Under a robot's arm, a sliding plate carries a pulley. To tighten the belt, a screw must draw the plate's down-turned tab toward a fixed point. Design that fixed point; 300 a year.

Datum: a point on the arm's flat underside, x toward the tab.
- The arm's floor is 7 mm of aluminium with M3 threads right through at y ±8 mm.
- The tab has an M4 thread on the line y = 0, 5 mm below the floor. Its near face is 9.5 mm away at mid-travel and moves 2 mm either way.
- The M4 screw's head must be turned from the side away from the tab.
- Pull on the screw: about 300 N while tightening.
- Work passes below, so no screw heads may stick out underneath.
- Indoors and dry.

A plain block is enough. I saw it 26 mm long from 10 mm square S235 bar, drill it in a jig and zinc plate it. At 5 mm each way from the datum it stays 2.5 mm clear of the tab at its closest.

Half of the bar's height is 5 mm, so a 4.5 mm hole through the middle lines up with the tab's thread. The jack screw turns freely in it, its head bears on the far face, and the tab is drawn in.

Two M3 screws go up into the floor, countersunk so that the underside stays flush. The pull acts 5 mm below the floor and tries to tip the block: 300 N × 5 mm over a 5 mm lever to its edge is 300 N, or 150 N a screw, which is little for M3. Their holes pass the jack screw's hole with 4 mm of steel between.

CAD program (FreeCAD, mm):

```python
"""Jack block. z = 0 is its underside; the arm's floor, with the brief's datum, is at z = 10."""

import FreeCAD as App
import Part
from FreeCAD import Vector

CLEAR, SINK_D = {3: 3.4, 4: 4.5, 5: 5.5}, {3: 6.9, 5: 11.4}


def countersunk(size, points, z, through):
    """Holes for ISO 10642 screws that go in from below."""
    depth = (SINK_D[size] - CLEAR[size]) / 2
    holes = []
    for x, y in points:
        holes.append(Part.makeCylinder(CLEAR[size] / 2, through, Vector(x, y, z)))
        holes.append(Part.makeCone(SINK_D[size] / 2, CLEAR[size] / 2, depth, Vector(x, y, z)))
    return holes


JACK = 10
JACK_L = 26
JACK_SCREWS = [(0, -8), (0, 8)]

part = Part.makeBox(JACK, JACK_L, JACK, Vector(-JACK / 2, -JACK_L / 2, 0))
for hole in countersunk(3, JACK_SCREWS, 0, JACK):
    part = part.cut(hole)
part = part.cut(Part.makeCylinder(CLEAR[4] / 2, JACK, Vector(-JACK / 2, 0, JACK / 2), Vector(1, 0, 0)))

result = part.removeSplitter()
Part.show(result)
```
